A stabilised camera head hangs from a sprung arm through four rubber mounts. This part joins the head's top motor to those mounts.

- Motor, below: a flat back 82 mm in diameter with a central spigot of 50 mm, 1.5 mm high, and four M6 threads on a 64 mm circle, at 45° to the part's sides.
- Mounts, above: four M8 bolts at the corners of a 124 × 164 mm rectangle, centred on the motor. Each bolt clamps a 12 mm sleeve against the part.
- Safety bond: a slack 3 mm steel rope from the arm's tip to the middle of one 160 mm side of this part. It catches the head if a mount or the arm's swinging joints fail.
- Load: 35 kg of head and camera at 3 g, or 1.03 kN.
- The motor is screwed on from above, before the mounts close.
- Rain and road dirt. Three a year.

Everything that mates here is flat, so a plate is enough. I cut it by laser from 8 mm 6061-T6, 160 × 200 mm with 18 mm corners, and drill the screw holes afterwards for roundness.

Bending is worst across the central hole, as the motor hangs from its screws, 22.6 mm either side of the middle. Two bolts pull with 515 N at 59.4 mm from the screws, which makes 30.6 N m on 1,171 mm³, or 26 MPa. The thickness therefore serves stiffness more than strength: a plate that flexed would add a spring of its own to the rubber.

A central hole of 50.2 mm takes the spigot with a little play. The four 6.6 mm holes pass the M6 screws, and the four 9 mm holes pass the bolts but not their 12 mm sleeves, which need a face to bear on. Black anodising protects it.

The motor and the mounts take all the other holes, so without one of its own the safety bond would have nowhere to fasten, and nothing would catch the head. An 11 mm hole takes the bond's link, midway along one 160 mm side and 12 mm in from the edge, which leaves 6.5 mm of metal outside it. The load of 1.03 kN shears that metal at 10 MPa. Even the 6 kN or so that breaks a 3 mm steel rope makes only 58 MPa, where 6061-T6 stands about 200 MPa, so the rope would go first.

The model, in CadQuery:

```python
"""Head plate."""

import cadquery as cq

CLEAR = {3: 3.4, 4: 4.5, 5: 5.5, 6: 6.6, 8: 9, 10: 11, 12: 13}
PILOT_D = 50
BACK_CIRCLE = 64
SOFT_T = 8
SOFT_PLATE = (160, 200)
SOFT_BUSHES = (62, 82)
BOND_HOLE = 11  # for the safety bond's link
BOND_EDGE = 12  # from the plate's edge to the middle of that hole

bush_hole = CLEAR[8]
screw_hole = CLEAR[6]

plate = (
    cq.Workplane("XY")
    .rect(*SOFT_PLATE)
    .extrude(-SOFT_T)
    .edges("|Z")
    .fillet(18)
    .faces(">Z")
    .workplane(origin=(0, 0, 0))
    .pushPoints([(0, 0)])
    .hole(PILOT_D + 0.2)
    .rarray(2 * SOFT_BUSHES[0], 2 * SOFT_BUSHES[1], 2, 2)
    .hole(bush_hole)
    .polarArray(BACK_CIRCLE / 2, 45, 360, 4)
    .hole(screw_hole)
    .pushPoints([(0, BOND_EDGE - SOFT_PLATE[1] / 2)])
    .hole(BOND_HOLE)
)

result = plate
```
